A torch cable 16 mm thick, with made-up ends of 18 mm, must slide freely through a robot's turning forearm joint without rubbing on the motor leads beside it. Distances count from the wire feeder's outlet. The cable's ferrule reaches to 20 mm. The joint's own tube, of 32 mm bore, runs with its end bush from 44 to 193 mm, and four leads of 4.5 mm thickness pass through it round the part asked for here. A rubber gland from 219 to 232 mm grips the part and turns it with the forearm, ±180°. Past the gland, a hose slips over its end and needs some 14 mm. The cable is replaced often. 600 a year.

Two neighbours squeeze this part. The cable's 18 mm ends must pass inside, and 4.5 mm leads must pass between it and a 32 mm bore.

A tube of 22 mm outside and 20 mm inside leaves 2 mm for the cable ends and (32 - 22) / 2 = 5 mm for the leads. A 2 mm wall on the same bore would leave only 4 mm and pinch them, so the wall is 1 mm. Stainless steel keeps so thin a wall stiff under the gland's grip, and it doesn't rust where the cable scrapes it.

The tube is sawn from stock at 218 mm. It begins 30 mm from the feeder, 10 mm clear of the ferrule, and ends 16 mm past the gland, which gives the hose its hold.

The saw leaves sharp edges. They would cut into the cable whenever it is pulled through or the joint turns, and into the motor leads outside. So both ends are deburred and rounded by 0.3 mm, inside and out, which leaves 0.4 mm of the wall flat between the two roundings.

The part in OpenSCAD (millimetres):

```openscad
// Guide tube, along z from the feeder toward the wrist. The feeder's outlet lies at z = -52.

$fn = 96;

ROOT_X = 160;
ROOT_T = 18;
GUIDE_D = 22;
GUIDE_WALL = 1;
GUIDE_EDGE = 0.3;  // rounds both ends, inside for the torch cable and outside for the motor leads
GUIDE_X = [-22, ROOT_X + ROOT_T + 18];

module oblong(u0, u1, v0, v1, radius) {
    offset(r = radius)
        offset(delta = -radius)
            translate([u0, v0])
                square([u1 - u0, v1 - v0]);
}

rotate_extrude()
    oblong(GUIDE_D / 2 - GUIDE_WALL, GUIDE_D / 2, GUIDE_X[0], GUIDE_X[1], GUIDE_EDGE);
```
